Behind the suction mouth of a robot vacuum cleaner a rubber lip drags on the floor. This part holds the lip to the brush guard, together with the ends of two wires that cross the mouth.

The guard has four seats for 2.2 mm screws from below, in a line 42 mm apart; take the seats' tops and the first screw as datum. The screws reach 5.2 mm above the seats. The mouth's edge is 6.6 mm ahead of the line and runs from -8 to 134 mm. The rubber's flange is 1.1 mm thick and rests on a face 1 mm below the seats; its bead, 1.2 mm wide and 4.2 mm ahead, rises 0.9 mm above them. The 1.2 mm wires lie at 39 and 86.5 mm, end 4.9 mm ahead and rise 1.3 mm above the seats. A housing wall ends 2.4 mm above the seats and reaches back to 2.6 mm ahead of the line. Two latches of the guard begin 2 mm ahead of the line, from 11.5 to 33.5 mm and from 92.5 to 114.5 mm. If the lip snags, it pulls with 26 N. We make 50,000 robots a year.

Rubber held by a few screws alone would buckle between them, so a strip holds it down along the whole 142 mm. It is 4.8 mm wide and 2 mm thick, which leaves 0.4 mm under the housing.

The strip bears on the four hard seats, so tightening can't crush the rubber: the flange is squeezed by 0.1 mm and no more. That is at the screws. So squeezed, the rubber pushes back with about 0.5 N/mm, enough to bow the strip by 0.7 mm between two screws; there it gives way by most of the 0.1 mm and only keeps the flange from rising. Grip comes from shape instead. The bead sits in a groove 1.4 mm wide and 0.95 mm deep, and a snagged lip pulls against its edge. A snag catches the lip in one place, so the screws don't share the 26 N evenly: at the strip's end, 8 mm beyond the last screw, that screw takes 26 × 50 / 42 = 31 N. Even on only 2 mm of its length, 2.2 mm thick, that is 7 N/mm². The strip itself has more to bear: a snag midway between the first two screws bends it ahead with 0.2 × 26 × 42 = 218 N mm. Less the bead's groove, its section modulus that way is 7.2 mm³, which makes 30 N/mm². ABS yields at about 40, so the strip holds, but with little to spare.

Two notches 1.3 mm wide hold the wire ends down on the rubber.

The screws need more thread than 2 mm of strip gives. Four lobes behind it carry bosses 4.6 mm across, which makes each hole 6.2 mm deep. They stand just behind the housing's wall. ABS suits thread-forming screws, and the flat shape moulds in two halves without slides.

The part in CadQuery (millimetres):

```python
"""Scraper clamp, drawn where it sits in the robot: the seats' tops lie at z = 7.6, the first screw at (-60, 40.6), and ahead is -y."""

from math import radians, tan
import cadquery as cq

WALL = 2
DRAFT = 0.6
SLOPE = tan(radians(DRAFT))
PILOT = 0.87
WIRE_X = (-21, 26.5)
GUARD_Z = (4.8, 6.6)
MOUTH_X = (-68, 74)
MOUTH_Y = (0.5, 34)
GUARD_SCREWS = [(-60 + 42 * k, 40.6) for k in range(4)]


def block(x0, x1, y0, y1, z0, z1):
    return cq.Workplane("XY", origin=(x0, y0, z0)).box(x1 - x0, y1 - y0, z1 - z0, centered=False)


WIRE_R = 0.6
WIRE_END = (35.7, 8.3)  # y and z; the wire's end lies trapped under the clamp

z = GUARD_Z[1] + 1
height = 6.2

# The bar, with a lug for each screw
lugs = (
    cq.Workplane("XY", origin=(0, 0, z))
    .pushPoints([(x, y - 2) for x, y in GUARD_SCREWS])
    .slot2D(4 + 2 * 2.6, 2 * 2.6, 90)
    .extrude(WALL)
)
clamp = block(*MOUTH_X, MOUTH_Y[1] - 0.5, 38.3, z, z + WALL).union(lugs)

# for the scraper's bead
clamp = clamp.cut(block(MOUTH_X[0] - 1, MOUTH_X[1] + 1, MOUTH_Y[1] + 1.7, MOUTH_Y[1] + 3.1, z, z + 0.95))

# for the wires' ends
for x in WIRE_X:
    clamp = clamp.cut(
        block(x - WIRE_R - 0.05, x + WIRE_R + 0.05, 0, WIRE_END[0] + 0.2, z, WIRE_END[1] + WIRE_R)
    )

posts = (
    cq.Workplane("XY", origin=(0, 0, z + WALL))
    .pushPoints(GUARD_SCREWS)
    .circle(2.3)
    .extrude(height - WALL, taper=DRAFT)
)
clamp = clamp.union(posts)

# Cored holes for thread-forming screws, with a lead-in.
pilot = (
    cq.Workplane("XZ", origin=(0, 0, z))
    .polyline([(0, 0), (PILOT + 0.3, 0), (PILOT, 0.3), (PILOT - height * SLOPE, height), (0, height)])
    .close()
    .revolve(360, (0, 0, 0), (0, 1, 0))
)
for x, y in GUARD_SCREWS:
    clamp = clamp.cut(pilot.translate((x, y, 0)))

result = clamp
```
